On a pedestal fan, an M8 bolt from below pulls the pole down into its base, and this piece turns that pull into a clamp. It sits fast on a steel tube 38 mm across and presses on the flat top of a chromed sheet shell, 0.8 mm thick with a 38.5 mm hole. Under the shell stands an iron hub whose top face is a ring from 41.2 to 52.6 mm across. The bolt can pull with up to 15 kN. The shell's top is flat out to 89 mm across. The piece is in plain view indoors and has to match the bright tube. We need 50,000 a year.

The collar has to reach past the shell's hole and over the iron, or the bolt would only dish the sheet. At 44 mm across it overlaps the hub's ring by 1.4 mm all round, an area of π(22² - 20.6²) = 187 mm². At 15 kN that is 80 MPa in compression, which steel and iron both carry.

I make it in mild steel, so that it welds to the tube and is chromed with it. The bore is 38.2 mm, which slips over the tube. It is turned from thick-walled tube and parted off at 4.5 mm, because in solid bar three quarters of the section would be bored away as chips. The weld has to carry 15,000 / (π x 38) = 126 N for each millimetre round the tube. The upper outer edge, which shows, is rounded to 2 mm.

The part in CadQuery (millimetres):

```python
"""Collar."""

import cadquery as cq

COLLAR_D, COLLAR_H, COLLAR_BORE, COLLAR_ROUND = 44, 4.5, 38.2, 2

result = (
    cq.Workplane("XY")
    .circle(COLLAR_D / 2)
    .circle(COLLAR_BORE / 2)
    .extrude(COLLAR_H)
    .edges(cq.selectors.RadiusNthSelector(-1))
    .edges(">Z")
    .fillet(COLLAR_ROUND)
)
```
